A robot thumb swings about an upright axis and bends about a level one; this part links the two. Datum: swing axis at the bend axis's height; x along the bend, y to the hand's back, z up; mm.
- Swing shaft 3 dia, bush flanges at z −13.6 and 6.6. A gear at z −13.5 to −9.5 turns with the part, by its flat at y −2.6.
- Bend pin 3 dia at y −14, z 0. The thumb's cheeks fill 3.2 to 5.3 each side of x 0; between them a fixed gear, x −0.9 to 3.1, has its flat at y −11.4.
- A link, x −6.9 to −5.3, turns on a 2 mm stud at y −12.8, z 5.4, with up to 165 N, at full bend.
- A motor lead's 3.5 sleeve is held at x 9, y −9.5 to −6, z 1.5.
- Torques: bend 1.4, swing 1.2 N m.
- Bend 59°, stopped 2° past both ends; swing 90°, stopped 2° past its open end on a frame face across the hand, 6.5 behind the axis; y has by then turned 82° clockwise from the hand's back, seen from above.
- 1,000 a year.

The bend pin needs support outside the cheeks and between them, so the part grows three prongs from one 13 mm high hub. They can be only 2, 2.2 and 1.8 mm thick between cheeks, link and gear, and they take 1.4 N m, hence 7075-T6, milled.

The middle prong backs the fixed gear: together they span 6.2 mm in the 6.4 mm between the cheeks. The gear's flat lies on a step at y −11.4, which keys it both ways, and a 2 mm relief hole clears its sharp edge. Below the hub a 3 mm thick tongue does the same for the swing gear.

The stops cost no extra pieces. A heel and a horn on the middle prong meet the thumb's case at each end of the bend, and the hub's left flank meets the frame at the open end of the swing. The left prong has a boss for the stud, its head sunk, and two jaws on the right side hold the lead's sleeve.

The part in CadQuery (millimetres):

```python
"""Thumb carrier. Swings on the upright shaft and holds the fixed sector that the thumb climbs round. The middle prong's heel and horn stop the bend, and the left flank the swing."""

import math
import cadquery as cq

OVERRUN = 2  # each axis homes against a stop so many degrees past its range
PIN_D = 3
LINK_PIN_D = 2
LINK_SEAT = 1.9
STUD_L = 3.3
STUD_HEAD_H = 0.4
STUD_HEAD_SEAT = 2.6
STUD_BOSS_R = 2.6
MODULE = 0.8
SHIFT = 0.25
KEY_FLAT = 2.6
WORM_PD = 9.2
HOB_R = WORM_PD / 2 + SHIFT * MODULE
CASE_TOP = 5.6
YOKE_SLOT = 6.4


class Gear:
    """A worm wheel: its teeth, its width, and where it lies across the yoke."""

    def __init__(self, teeth, width, x):
        self.width, self.face = width, x + width / 2
        self.centres = MODULE * teeth / 2 + HOB_R
        self.wall = self.centres - 6.2  # the back of the yoke's slot, beside the wheel


THUMB_GEAR = Gear(17, 4, -1.1)
HUB_X = YOKE_SLOT / 2 - 0.1
SWING_Y, SWING_WHEEL_Z, THUMB_Z, THUMB_OFFSET, THUMB_LINK = -14, 16, 27.5, 14, 52
THUMB_HEADING = 41
THUMB_RISE = 39
SWING_RANGE, THUMB_RANGE = [-39, 51], [-26, 33]
THUMB_JOINT_Y = 8
CASE_TILT = 5.3
CASE_FRONT = -0.4
THUMB_STRUT_FOOT = (5.5, 145)
BLADE_X = (5.3, 6.9)
CARRIER_LEFT, CARRIER_RIGHT, CARRIER_HUB, CARRIER_Z, CARRIER_ROOT, PRONG_R = (-9, -7), (5.4, 7.2), 4.2, (-6.5, 6.5), -7.5, 4.4
GROMMET_L = 3.5
GROMMET_SEAT = 3.3
CARRIER_SEAT = (-9.5, 1.5)
SPINE_Y = (-7.5, -2.5)


def polar(r, angle, about=(0, 0)):
    return about[0] + r * math.cos(math.radians(angle)), about[1] + r * math.sin(math.radians(angle))


def belt(plane, *circles):
    """The outline of a belt laid anticlockwise round circles (u, v, r); it passes outside one of negative radius."""
    normals = []
    for a, b in zip(circles, circles[1:] + circles[:1]):
        normals.append(math.degrees(math.atan2(b[1] - a[1], b[0] - a[0]) - math.acos((a[2] - b[2]) / math.dist(a[:2], b[:2]))))
    runs = []
    for k, (u, v, r) in enumerate(circles):
        wrap = (normals[k] - normals[k - 1]) % 360 - 360 * (r < 0)
        runs.append([polar(r, normals[k - 1] + wrap * t, (u, v)) for t in ((0, 0.5, 1) if r else (0,))])
    path = plane.moveTo(*runs[0][-1])
    for run in runs[1:] + runs[:1]:
        path = path.lineTo(*run[0])
        if len(run) == 3:
            path = path.threePointArc(run[1], run[2])
    return path.close()


def side(x0):
    """A (y, z) workplane that extrudes along x."""
    return cq.Workplane("YZ", origin=(x0, 0, 0))


def plan(z0):
    """An (x, y) workplane that extrudes along z."""
    return cq.Workplane("XY", origin=(0, 0, z0))


def block(x0, x1, y0, y1, z0, z1):
    return cq.Workplane("XY", origin=(x0, y0, z0)).box(x1 - x0, y1 - y0, z1 - z0, centered=False)


def cross_hole(d, y, z, x0=-12, x1=12):
    return side(x0).moveTo(y, z).circle(d / 2).extrude(x1 - x0)


THUMB_LEAN = 90 - THUMB_RISE - math.degrees(math.asin(THUMB_JOINT_Y / THUMB_LINK))
THUMB_STUD = polar(THUMB_STRUT_FOOT[0], 180 - THUMB_STRUT_FOOT[1] + THUMB_LEAN, (-THUMB_OFFSET, 0))
THUMB_STUD_X = BLADE_X[1] + 0.1 - STUD_L + LINK_SEAT
KEY_RELIEF, KEY_CORNER = 2, polar(0.9, -45, (-THUMB_GEAR.face, KEY_FLAT - THUMB_OFFSET))  # a hole in the carrier clears the sector's edge


def on_case(bend, y, z):
    """Where a point of the thumb's gear case lies on the carrier at that bend."""
    angle = math.degrees(math.atan2(z, y)) + bend + CASE_TILT
    return polar(math.hypot(y, z), 180 - angle + THUMB_LEAN, (-THUMB_OFFSET, 0))


def on_swing(x, y):
    """Where a point of the spine lies on the carrier at the end of its swing."""
    angle = math.degrees(math.atan2(y, x)) + THUMB_HEADING - SWING_RANGE[0] + OVERRUN
    return polar(math.hypot(x, y), angle)


(left, left_in), (right_in, right), (low, high) = CARRIER_LEFT, CARRIER_RIGHT, CARRIER_Z
wheel_top, pivot, top = SWING_WHEEL_Z + THUMB_GEAR.width / 2 - THUMB_Z, -THUMB_OFFSET, 12
wheel_low = wheel_top - THUMB_GEAR.width
opened, bent = THUMB_RANGE[0] - OVERRUN, THUMB_RANGE[1] + OVERRUN
heel = [(*on_case(opened, THUMB_GEAR.wall, z), 0) for z in (-2.5, -CASE_TOP)]
horn = [(*on_case(bent, CASE_FRONT - 2.5, 8.2), 2), (*on_case(bent, CASE_FRONT, 10.2), 0), (*on_case(bent, CASE_FRONT + 1.6, 6.6), -1.6)]
flank = [(*on_swing(x, SPINE_Y[0] - SWING_Y), 0) for x in (-3, -CASE_TOP - 0.4)]

body = belt(plan(low - 1), (0, 0, CARRIER_HUB), *flank, (left + 2, -10, 2), (left, -22, 0), (right, -22, 0), (right - 2, -6, 2)).extrude(top - low + 1)
profile = belt(side(-10), (pivot, 0, PRONG_R), *heel, (CARRIER_ROOT, low, 0), (6, low, 0), (6, high, 0), (-8, high, 0), *horn).extrude(20)
hub = belt(plan(wheel_low + 0.2), (0, 0, CARRIER_HUB), (-5.2, -3.2, 1), (-5.2, -4.6, 1), (CARRIER_HUB - 1, -4.6, 1)).extrude(low - wheel_low - 0.2)
stud_arm = belt(side(left), (pivot, 0, PRONG_R), (*THUMB_STUD, STUD_BOSS_R)).extrude(left_in - left)

carrier = (
    body.intersect(profile)
    .union(hub)
    .cut(block(-8, 8, -KEY_FLAT, 6, wheel_low, wheel_top))
    .cut(block(left_in, -HUB_X, -25, CARRIER_ROOT, low - 1, top).edges("|Z").fillet(1.6))
    .union(stud_arm)
    .cut(block(left, left_in + 1.6, -25, 0, THUMB_STUD[1] + STUD_BOSS_R, top))
    .cut(block(right_in - 3.4, right_in, -25, CARRIER_ROOT, low - 1, top).edges("|Z").fillet(1.6))
    .cut(block(-THUMB_GEAR.face, right_in - 1, -25, pivot + KEY_FLAT, low - 1, top))
    .cut(plan(low - 1).moveTo(*KEY_CORNER).circle(KEY_RELIEF / 2).extrude(top - low + 1))
)

# jaws for the lead's grommet
y, z = CARRIER_SEAT
jaws = (
    plan(z - 3.5)
    .polyline([
        (right - 1, y - 1.7),
        (right, y - 1.7),
        (right, y),
        (right + 3.2, y),
        (right + 3.2, y + GROMMET_L),
        (right - 1.5, y + GROMMET_L + 1.9),
        (right - 1.5, y),
    ])
    .close()
    .extrude(high - z + 3.5)
    .edges(cq.selectors.NearestToPointSelector((right, y, (z - 3.5 + high) / 2)))
    .fillet(1.6)
    .edges("|Z and >X")
    .fillet(0.5)
)

carrier = (
    carrier.union(jaws)
    .cut(block(right, right + 5, y - 3, 0, z - GROMMET_SEAT / 2, z + GROMMET_SEAT / 2))
    .cut(block(-THUMB_GEAR.face, 14, -25, CARRIER_ROOT, PRONG_R, top).edges("|Z").fillet(1.6))
    .cut(cross_hole(PIN_D, pivot, 0))
    .cut(cross_hole(LINK_PIN_D, *THUMB_STUD, left, left_in))
    .cut(cross_hole(STUD_HEAD_SEAT, *THUMB_STUD, left, STUD_HEAD_H - STUD_L - THUMB_STUD_X))
    .cut(plan(-20).circle(PIN_D / 2).extrude(top + 20))
)

result = carrier
```
